- The fixed half of a drone's outrunner motor: it holds the stator and both bearings.
- Datum: its flat underside, on the motor axis.
- Mount below: four M4 screws on 24 x 41 mm reach 7 mm up. A centring ring of 23.92 mm rises 6 mm.
- Bearings, 12 x 24 x 6 mm: at 6 to 12 mm and 24 to 30 mm, with a spacer between their outer rings.
- Stator: 36 mm bore, from 11 to 29 mm, bonded on. Its coils start 8.5 mm up and 30.5 mm from the axis.
- Turning parts: a magnet ring, 88 mm outside, from 5 mm up; a bell whose inner face is at 35 mm.
- Three 2.8 mm leads must get out downward, and cooling air must get in.
- Loads: 98 N upward through the bearings, 3.4 N·m on the stator.
- 160 a year.

Both bearings and the stator must share one axis, so this is a turned part in 6061-T6. A single 23.99 mm bore takes the two bearings from below. A lip with a 21 mm opening closes its top and takes the thrust: 98 N over a 2 mm thick ring shears it with under 1 MPa.

Outside, the tube is 35.96 mm, which leaves a film of glue for the stator. A 42 mm shoulder stops the stator at 11 mm. The top ends at 32 mm, 3 mm under the bell.

The 88 mm flange is 4 mm thick and runs 1 mm below the magnet ring. A 56 mm boss, 8 mm high, gives the M4 threads their length and stays inside the coils. Of six 10 mm holes at 35.5 mm radius, five let air in and one takes the leads.

The part in CadQuery (millimetres):

```python
"""Motor base."""

import cadquery as cq

CORNERS = [(1, 1), (-1, 1), (-1, -1), (1, -1)]  # signs of x and y
SEAT_PRESS = 0.01
MOTOR_HOLES = [(i * 12, j * 20.5) for i, j in CORNERS]
MOTOR_D = 88
MOTOR_BEARING, MOTOR_BEARING_Z = (12, 24, 6), (6, 24)  # 6901
STATOR_BORE = 36
STATOR_Z = 11
BASE_VENT_R = 35.5
BASE_VENT_D = 10

BEARING_TOP = MOTOR_BEARING_Z[1] + MOTOR_BEARING[2]
STATOR_SEAT = STATOR_BORE / 2 - 0.02
BASE_OUT = [(MOTOR_D / 2 - 0.5, 0), (MOTOR_D / 2, 0.5), (MOTOR_D / 2, 3.5), (MOTOR_D / 2 - 0.5, 4), (28, 4), (28, 7.5), (27.5, 8), (21, 8), (21, STATOR_Z),
            (STATOR_SEAT, STATOR_Z), (STATOR_SEAT, BEARING_TOP + 1.5), (STATOR_SEAT - 0.5, BEARING_TOP + 2)]
BASE_SEAT = (MOTOR_BEARING[1] - SEAT_PRESS) / 2
BASE_IN = [(BASE_SEAT + 0.5, 0), (BASE_SEAT, 0.5), (BASE_SEAT, BEARING_TOP), (10.5, BEARING_TOP), (10.5, BEARING_TOP + 2)]

base = (
    cq.Workplane("XZ")
    .polyline(BASE_OUT + BASE_IN[::-1])
    .close()
    .revolve(360, (0, 0, 0), (0, 1, 0))
    .copyWorkplane(cq.Workplane("XY"))
    .pushPoints(MOTOR_HOLES)
    .circle(4 / 2)
    .cutBlind(STATOR_Z)
    .copyWorkplane(cq.Workplane("XY"))
    .polarArray(BASE_VENT_R, 0, 360, 6)
    .circle(BASE_VENT_D / 2)
    .cutBlind(4)
)

result = base
```
